A tiny camera head hangs under a quadcopter's nose and is tilted by hand from level to straight down. This part carries it. Datum: the tilt axis, at the head's middle; mm.

- Hull: a flat face 8.2 above the axis, with holes for two 1.4 screws at ±9.3 across, 7.3 behind.
- Head: 15.4 wide, its top and bottom 5.8 from the axis, its back a barrel of 5.8 radius.
- The head has 3.2 bores on the axis, open outward from 6.0 off the middle, and closes round whatever enters them.
- A curved washer, 3.2 × 5.4, lies in each side of the head on a seat 7.35 from the middle. It gives 3 N at a height of 0.75.
- A flat cable, 3.5 wide, rises behind the head.
- The tilt must stop at 0° and 90°.
- 30,000 a year.

Two pivots, two stops and a mounting face fit in one ABS moulding.

A 1 mm plate lies against the hull. A cheek at each side carries a 3.0 mm trunnion, which turns in the head's 3.2 mm bore. The cheeks' inner faces stand 8.1 mm from the middle: the washer seat at 7.35 plus 0.75, the height at which each washer gives 3 N. With friction of 0.3 at 2.15 mm radius, the two hold 2 × 0.3 × 3 × 2.15 = 4 mN m. A head of a few grams needs a small part of that.

A cross bar above the head meets its top face and stops it at level. Two gussets behind meet its bottom face when it looks straight down, and the flat cable runs up between them.

The mould parts through the tilt axis, so the round trunnions need no slides. The cheeks are cored out from above.

The part in FreeCAD (millimetres):

```python
"""Camera bracket."""

import math
import FreeCAD as App
import Part
from FreeCAD import Vector

DRAFT, SHUT_OFF = 1, 3  # on walls, and where the mould's halves meet in a step
WALL = 1.0
CLEARANCE = 1.6
CHINE = 22.5  # widest line of the lower shell, and underside of its nose
BRACKET_SCREWS = [(side * 9.3, -32.2) for side in (1, -1)]
CAMERA_Y, CAMERA_Z = -39.5, 14.3
CAMERA_W = 15.4
CAMERA_H = 11.6
TRUNNION_D, KNUCKLE_R, CHEEK_IN, CHEEK_OUT, KNUCKLE_CAP_R, KNUCKLE_CAP_X = 3.0, 4.3, 8.1, 11.6, 2.7, 12.9
BRACKET_BACK, BRACKET_BAR = 9.6, (-4.0, -2.1)  # the plate's end and the cross bar's faces, along y
TRUNNION_END = 6.2


def pad(x0, x1, y0, y1, z0, z1, draft=DRAFT):
    """A rectangular rib or pocket, narrowing from z0 toward z1."""
    inset = abs(z1 - z0) * math.tan(math.radians(draft))
    wires = []
    for z, d in ((z0, 0), (z1, inset)):
        wires.append(Part.makePolygon([
            Vector(x0 + d, y0 + d, z), Vector(x1 - d, y0 + d, z),
            Vector(x1 - d, y1 - d, z), Vector(x0 + d, y1 - d, z), Vector(x0 + d, y0 + d, z),
        ]))
    return Part.makeLoft(wires, True, True)


def profile(points, length):
    """A polygon on the YZ plane, extruded by half the length to each side."""
    corners = [Vector(-length / 2, y, z) for y, z in points]
    return Part.Face(Part.makePolygon(corners + corners[:1])).extrude(Vector(length, 0, 0))


def pair(part):
    return [part, part.mirror(Vector(0, 0, 0), Vector(1, 0, 0))]


def under_bar():
    front, back = BRACKET_BAR
    return profile([(front - 0.3, 0), (back + 0.3, 0), (back, CAMERA_H / 2 + 0.1), (front, CAMERA_H / 2 + 0.1)], 2 * CHEEK_IN + 2)


def make_camera_bracket():
    """From the tilt axis."""
    top, reach = CHINE - CAMERA_Z, CAMERA_H / 2 + 0.02
    # the cheeks end and the plate begins here
    step = Part.makeBox(40, 20, 40, Vector(-20, KNUCKLE_R, -20))
    step = step.rotated(Vector(0, KNUCKLE_R, 0), Vector(1, 0, 0), -SHUT_OFF)

    plate = pad(-CHEEK_OUT + 0.3, CHEEK_OUT - 0.3, 0, BRACKET_BACK, top - WALL, top).common(step)

    cheek = pad(CHEEK_IN, CHEEK_OUT, -KNUCKLE_R, BRACKET_BACK, 0, top).cut(step)
    points = [Vector(x, y, 0) for x, y in (
        (TRUNNION_END, 0), (KNUCKLE_CAP_X, 0), (KNUCKLE_CAP_X, KNUCKLE_CAP_R - 0.4),
        (KNUCKLE_CAP_X - 0.4, KNUCKLE_CAP_R), (CHEEK_OUT + 0.4, KNUCKLE_CAP_R), (CHEEK_OUT + 0.3, KNUCKLE_R - 1),
        (CHEEK_OUT - 0.7, KNUCKLE_R - 0.1), (CHEEK_IN + 0.06, KNUCKLE_R - 0.1), (CHEEK_IN - 0.01, TRUNNION_D / 2),
        (TRUNNION_END + 0.3, TRUNNION_D / 2), (TRUNNION_END, TRUNNION_D / 2 - 0.3),
    )]
    knuckle = Part.Face(Part.makePolygon(points + points[:1])).revolve(Vector(0, 0, 0), Vector(1, 0, 0), 360)
    cheek = cheek.fuse(knuckle).removeSplitter()
    cheek = cheek.cut(pad(CHEEK_IN + 1.15, CHEEK_OUT - 1.15, -2.9, 2.9, top + 0.1, -1.2, 0.5))

    bracket = plate.fuse(pair(cheek)).removeSplitter()
    bracket = bracket.fuse(pair(pad(CHEEK_IN + 0.45, CHEEK_OUT - 0.45, KNUCKLE_R - 0.7, KNUCKLE_R + 1.1, top, 0, 0.5))).removeSplitter()
    bracket = bracket.fuse(pair(under_bar().common(pad(CHEEK_IN - 0.2, CHEEK_IN + 0.7, -CAMERA_H, 0, top, 0, 0.5)))).removeSplitter()
    bracket = bracket.fuse(pad(-CHEEK_IN - 0.6, CHEEK_IN + 0.6, *BRACKET_BAR, reach, top)).removeSplitter()  # stops the head at level
    gusset = profile([(0, top), (BRACKET_BACK - 0.1, top), (reach + 1.2, -3.8), (0, -3.8)], CAMERA_W)
    gusset = gusset.common(pad(1.8, 3.5, reach - 0.08, CAMERA_H, top - 0.5, -3.8, 0.5))
    bracket = bracket.fuse(pair(gusset)).removeSplitter()  # stop it looking straight down
    bracket = bracket.fuse(pad(-7.4, 7.4, reach, reach + 1.1, top - 0.5, top - 3.2)).removeSplitter()
    for x, y in BRACKET_SCREWS:
        bracket = bracket.cut(Part.makeCylinder(CLEARANCE / 2, 2, Vector(x, y - CAMERA_Y, top - 2)))
    return bracket.removeSplitter()


result = make_camera_bracket()
Part.show(result)
```
